This piece closes the front of a rail, so that the riders' feet stay in and the public sees a clean coloured face. We build 120 a year.

Datum is the axis of the lower bar, 22.2 in diameter and level. The upper bar, 25.4 in diameter, is parallel to it, 345 higher and 108 further back toward the riders. Two posts flank the opening with 1,431 clear between them. They rise past the lower bar's ends and curve back to the upper bar.

Both bars have 4.1 holes for 4.8 tapping screws at 220 and 660 either side of the middle, on the lower bar's rear and on the upper bar's underside. Expect kicks from shoes. No fastener should show from the front, and edges must be safe to touch.

The screw holes fix where the sheet lies: behind the lower bar and under the upper one. It rises upright, then rolls back through an inside radius of 70, in keeping with the posts. The curve also stiffens the upper part against kicks.

Sheet of 1.21 in DC01 rolls easily and takes powder coat well. The panel weighs about 5.7 kg, light enough for one person to hold up while driving the screws.

It is 1,428 wide, which leaves 1.7 to each post. Top and bottom edges run 12 past the bars' axes, so the screws don't sit at the edge. The eight holes are 5.5, to let the 4.8 screws find their places. The lower row hides behind its bar, and the upper row faces down.

The laser leaves square edges, so they are broken by 0.3 on the flat blank before rolling.

CAD program (CadQuery, mm):

```python
"""Front panel. Behind the low bar, and rolled back under the crossbar; the origin is on the low bar's axis."""

import cadquery as cq

GA18 = 1.21
EDGE_BREAK = 0.3  # sheets too large for the tumbler have their cut edges broken at the bench
RAIL_Y = -1122
CROSSBAR_D, CROSSBAR_Z, LOW_BAR_D, LOW_BAR_Z = 25.4, 895, 22.225, 550
PANEL_POST_Y = -1230
FRONT_PANEL_W, FRONT_PANEL_R, FRONT_PANEL_LAP = 1428, 70, 12
FRONT_PANEL_SCREWS = (-660, -220, 220, 660)

y, z = (LOW_BAR_D + GA18) / 2, CROSSBAR_Z - LOW_BAR_Z - (CROSSBAR_D + GA18) / 2
back = RAIL_Y - PANEL_POST_Y
outer_r = FRONT_PANEL_R + GA18

panel = (
    cq.Workplane("YZ")
    .moveTo(y - GA18 / 2, -FRONT_PANEL_LAP)
    .vLineTo(z + GA18 / 2 - outer_r)
    .tangentArcPoint((outer_r, outer_r))
    .hLineTo(back + FRONT_PANEL_LAP)
    .vLine(-GA18)
    .hLineTo(y + GA18 / 2 + FRONT_PANEL_R)
    .tangentArcPoint((-FRONT_PANEL_R, -FRONT_PANEL_R))
    .vLineTo(-FRONT_PANEL_LAP)
    .close()
    .extrude(FRONT_PANEL_W / 2, both=True)
)

# Chamfers both sides of the sheet along its outline; round holes stay square.
panel = (
    panel.faces("<X or >X or <Z or >Y")
    .edges()
    .filter(lambda e: e.Length() > 2 * GA18)
    .chamfer(EDGE_BREAK)
)

screws = [(x, 0) for x in FRONT_PANEL_SCREWS]
front_holes = cq.Workplane("XZ").pushPoints(screws).circle(5.5 / 2).extrude(-2 * y)
top_holes = (
    cq.Workplane("XY", origin=(0, back, z - GA18))
    .pushPoints(screws)
    .circle(5.5 / 2)
    .extrude(2 * GA18)
)

result = panel.cut(front_holes).cut(top_holes)
```
